This shaft takes the drive for one axis of a robot wrist from a splined tube to a ring gear, with peaks of 49 N m at up to 340 rpm. From its front end, a 10 mm needle bearing lies at 0 to 10 mm, the ring gear (module 1.5, 102 teeth, 90 mm centres) at 31 to 45 mm, a ball bearing 20 x 32 x 10 at 75 to 85 mm and a 20 mm lip seal at 99 to 106 mm. Two other ring gears of 156 mm diameter pass at 11 to 25 and 60 to 74 mm. The tube starts at 112 mm with a 15 mm bore and a socket for a 17-tooth involute spline of module 1 and 20 degrees pressure angle, 31 mm deep, and is plugged on blind. The pinion goes into its bearing block from the rear through a 30.4 mm bore. 600 are needed a year.

With 18 teeth the ratio is 5.67 and the tip circle 30 mm, which just passes the 30.4 mm bore. So teeth and shaft can be one piece. I make the teeth 15 mm wide, half a millimetre over the ring gear at each side.

The other two ring gears leave 12 mm of radius beside the shaft. A 22.5 mm shank keeps 0.75 mm clear of them.

Diameters step down toward the rear: 20.01 mm at the ball bearing, then 19.96 mm under the seal, so the bearing slides over the seal's land. A cone leads the seal's lip on, but it begins at 19 mm, where a 20 mm seal wants 18 mm, and the lip must first pass the spline's teeth and the square edge behind the neck. So I have the seal fitted over a smooth sleeve of 19.1 mm bore and 0.3 mm wall, which covers the spline and the neck up to the cone and is then drawn off to the rear. Its nose tapers from under 18 mm, and its 19.7 mm outside stretches the lip less than the land does. A spline turned down to 18 mm would lose a quarter of the 2 mm by which its teeth reach into the tube's.

The spline is 16 mm long. Beyond it a 14.4 mm pilot with a 3 mm chamfer finds the tube's bore before the teeth meet. The 14.4 mm neck before the spline is the weakest section in torsion: 84 MPa at 49 N m.

42CrMo4 is turned and hobbed. Teeth, journals and seal land are hardened, and the journals and the land are ground.

The model, in build123d:

```python
"""Wrist pinion 5. Its front end lies at z = 129, and +z points to the rear."""

import math
from typing import NamedTuple
from build123d import *

PLAY = 0.04  # off a spigot that slides into its bore
LEAD_IN = 0.5
PINION_BEARING, NEEDLE_BEARING = (20, 32, 10), (10, 14, 10)  # 3804 and HK1010
PINION_SEAL = (20, 30, 7)
COLLAR_WALL = 128
CARRIER_FRONT = 214
CARRIER_REAR = 236
RING_MODULE, RING_TEETH, WRIST_PINION_TEETH, RING_WIDTH = 1.5, 102, 18, 14
RING_FACE = dict(R=140, B=160, T=189)
RING_BACKLASH = 0.1  # on average; it leaves 0.14 for the run-out of a hardened ring, at whose tightest place the bearing block is set to 0.03
SPLINE_MODULE, SPLINE_TEETH, SPLINE_PLAY = 1, 17, 0.07
SHAFT_START, SPLINE_START, SPLINE_END, PINION_END = 241, 253, 269, 283


def polar(radius, angle):
    return radius * math.cos(math.radians(angle)), radius * math.sin(math.radians(angle))


def outline(*corners):
    """A polygon of corners (x, y) or (x, y, radius)."""
    ends = []
    for before, corner, after in zip((corners[-1], *corners), corners, (*corners[1:], corners[0])):
        here, radius = Vector(*corner[:2]), corner[2] if len(corner) > 2 else 0
        a, b = (Vector(*before[:2]) - here).normalized(), (Vector(*after[:2]) - here).normalized()
        half = math.acos(a.dot(b)) / 2
        leg = radius / math.tan(half)
        ends.append((here + a * leg, here + (a + b).normalized() * (radius / math.sin(half) - radius), here + b * leg))
    edges = []
    for (start, middle, end), following in zip(ends, (*ends[1:], ends[0])):
        if (end - start).length > 1e-6:
            edges.append(Edge.make_three_point_arc(start, middle, end))
        if (following[0] - end).length > 1e-6:
            edges.append(Edge.make_line(end, following[0]))
    face = Face(Wire(edges))
    return face if face.normal_at().Z > 0 else -face


def prism(face, start, end, at=Plane.XY):
    return Solid.extrude(at.offset(start) * face, at.z_dir * (end - start))


def half_section(corners):
    """Corners (diameter, z), (diameter, z, chamfer) or (diameter, z, 0, radius) as a face in radius and z."""
    spots, points = [Vector(c[0] / 2, c[1]) for c in corners], []
    for before, here, after, corner in zip((spots[-1], *spots), spots, (*spots[1:], spots[0]), corners):
        ends = [here + (other - here).normalized() * corner[2] for other in (before, after)] if len(corner) == 3 else [here]
        points += [(p.X, p.Y, *corner[3:]) for p in ends]
    return outline(*points)


def lathe_section(corners, at=Plane.XY):
    """The sketch that is revolved about z."""
    return at.location * (Plane.XZ * half_section(corners))


def machine(*features):
    add([solid for feature in features for solid in feature.solids()], mode=Mode.SUBTRACT)


def half_gap(module, teeth, radius, backlash):
    """Half the angle of the gap between two teeth at a radius, in radians."""
    pitch = module * teeth / 2

    def involute(r):
        angle = math.acos(min(1, pitch * math.cos(math.radians(20)) / r))
        return math.tan(angle) - angle

    return (math.pi * module + backlash) / 4 / pitch + involute(radius) - involute(pitch)


class Teeth(NamedTuple):
    """Spur teeth about z, one of them on +x."""
    module: float
    count: int
    start: float
    end: float
    backlash: float = 0.16

    @property
    def tip(self):
        return self.module * (self.count + 2)

    def solids(self):
        pitch = self.module * self.count / 2
        root, top = pitch - 1.25 * self.module, self.tip / 2 + 0.1
        foot = max(root, pitch * math.cos(math.radians(20)))

        def point(r, way):
            return polar(r, way * math.degrees(half_gap(self.module, self.count, r, self.backlash)))

        edges = [Edge.make_three_point_arc(*(point(r, way) for r in (foot, (foot + top) / 2, top))) for way in (1, -1)]
        edges += [Edge.make_line(point(root, way), point(foot, way)) for way in (1, -1) if foot > root]
        edges += [Edge.make_line(point(root, 1), point(root, -1)), Edge.make_three_point_arc(point(top, 1), (top + 0.5, 0), point(top, -1))]
        gap = prism(Face(Wire(edges)), self.start - 1, self.end + 1)
        return [Rot(0, 0, 360 * (k + 0.5) / self.count) * gap for k in range(self.count)]


def turned(corners, *features):
    """A round piece: its half section revolved, then its holes, keyways and teeth."""
    with BuildPart() as piece:
        revolve(lathe_section(corners), Axis.Z)
        for feature in features:
            machine(feature)
    return piece.part


CARTRIDGE_NOSE = COLLAR_WALL + 1
PINION_SHOULDER = CARRIER_FRONT - PINION_BEARING[2]
RING = {axis: Teeth(RING_MODULE, RING_TEETH, face, face + RING_WIDTH, RING_BACKLASH) for axis, face in RING_FACE.items()}
PINION_TEETH = {axis: Teeth(RING_MODULE, WRIST_PINION_TEETH, gear.start - 0.5, gear.end + 0.5, RING_BACKLASH) for axis, gear in RING.items()}
PINION_SHANK, PINION_SEAT, PINION_LAND = 22.5, PINION_BEARING[0] + 0.01, PINION_SEAL[0] - PLAY  # seat k5; the bearing passes over the seal's land
SPLINE = Teeth(SPLINE_MODULE, SPLINE_TEETH, SPLINE_START, SPLINE_END, 2 * SPLINE_PLAY)
SPLINE_NECK = 14.4  # run-out of the hob, and the pilot that finds the tube's bore before the teeth meet


def wrist_pinion(axis):
    """Runs in the needle bearing and the ball bearing of its bearing block; a cone leads the seal's lip from its fitting sleeve onto its land."""
    teeth, neck = PINION_TEETH[axis], PINION_TEETH["R"].start
    shank = [(PINION_SHANK, neck, LEAD_IN), (PINION_SHANK, teeth.start)] if teeth.start > neck else []
    return [(0, CARTRIDGE_NOSE), (NEEDLE_BEARING[0], CARTRIDGE_NOSE, LEAD_IN), (NEEDLE_BEARING[0], neck), *shank, (teeth.tip, teeth.start, LEAD_IN), (teeth.tip, teeth.end, LEAD_IN),
            (PINION_SHANK, teeth.end), (PINION_SHANK, PINION_SHOULDER), (PINION_SEAT, PINION_SHOULDER), (PINION_SEAT, CARRIER_FRONT), (PINION_LAND, CARRIER_FRONT + 1),
            (PINION_LAND, CARRIER_REAR), (SPLINE.tip, CARRIER_REAR + 3), (SPLINE.tip, SHAFT_START), (SPLINE_NECK, SHAFT_START), (SPLINE_NECK, SPLINE_START),
            (SPLINE.tip, SPLINE_START), (SPLINE.tip, SPLINE_END - 2), (SPLINE_NECK, SPLINE_END), (SPLINE_NECK, PINION_END, 3), (0, PINION_END)]


result = turned(wrist_pinion('B'), PINION_TEETH['B'], SPLINE)
```
